A caulking gun's trigger is a steel channel, 15 mm over its cheeks and 12 mm between them, each cheek 1.5 mm thick. It needs two identical cross pins.

One is the pivot. It runs in a 5.2 mm bore through an aluminium boss 11 mm wide, centred between the cheeks, and carries up to 1,370 N. The other pushes a hardened plate, 11 mm wide, with up to 1,200 N. Both have to pass through a 5.2 mm hole in one cheek and a 4.2 mm hole in the other.

The cheeks must stay 12 mm apart, so that the trigger swings freely, and the pins must never come out. The gun is used in the wet. Two per gun makes 400,000 a year, and the price leaves no room for screws or clips.

At 400,000 a year and a few cents each, this is a cold-headed rivet in soft C10C wire, fixed by upsetting its own tail and coated with the trigger.

The shank is 5 mm in diameter and 13.5 mm long, from the outer face of the first cheek to the inner face of the second. There it steps down to a 4 mm tail. The shoulder bears on the second cheek, so upsetting cannot pull the cheeks together on the boss. The tail spreads to a dome 6.5 mm wide and 1.6 mm high. The formed head is 9.5 mm wide and 2.2 mm high.

In the pivot, bending is 685 x (6.75 - 2.75) / 12.3 = 223 MPa, which asks for wire left as drawn and headed, not annealed.

The weak spot is the line contact with the hardened plate. At 1,200 N it reaches about 1,260 MPa and will press a small flat into the shank. I accept that for a rivet that can be upset.

CAD program (CadQuery, mm):

```python
"""Trigger rivet. The shoulder keeps the cheeks apart when the tail is upset."""

import math

import cadquery as cq

TRIGGER_W, TRIGGER_T = 15, 1.5
RIVET_HEAD_D, RIVET_HEAD_H, RIVET_RIM = 9.5, 2.2, 0.4
RIVET_D = 5
RIVET_TAIL_D = 4
RIVET_SET_D = 6.5
RIVET_SET_H = 1.6
upset = True


def dome_mid(radius, height):
    """Distance from the axis and drop from the apex, halfway along a dome's arc."""
    x = math.hypot(radius, height) / 2
    return x, x * math.tan(math.atan2(height, radius) / 2)


head, shank, tail, shoulder = RIVET_HEAD_D / 2, RIVET_D / 2, RIVET_TAIL_D / 2, TRIGGER_T - TRIGGER_W

x, drop = dome_mid(head, RIVET_HEAD_H - RIVET_RIM)
profile = (
    cq.Workplane("XZ")
    .moveTo(0, RIVET_HEAD_H)
    .threePointArc((x, RIVET_HEAD_H - drop), (head, RIVET_RIM))
    .lineTo(head, 0)
    .lineTo(shank, 0)
    .lineTo(shank, shoulder)
    .lineTo(tail, shoulder)
)
if upset:
    x, drop = dome_mid(RIVET_SET_D / 2, RIVET_SET_H)
    profile = (
        profile.lineTo(tail, -TRIGGER_W)
        .lineTo(RIVET_SET_D / 2, -TRIGGER_W)
        .threePointArc((x, -TRIGGER_W - RIVET_SET_H + drop), (0, -TRIGGER_W - RIVET_SET_H))
    )
else:  # as much metal as the upset dome takes
    length = TRIGGER_W + RIVET_SET_H * (3 * (RIVET_SET_D / 2) ** 2 + RIVET_SET_H**2) / (6 * tail**2)
    profile = profile.lineTo(tail, -length).lineTo(0, -length)

result = profile.close().revolve(360, (0, 0, 0), (0, 1, 0))
```
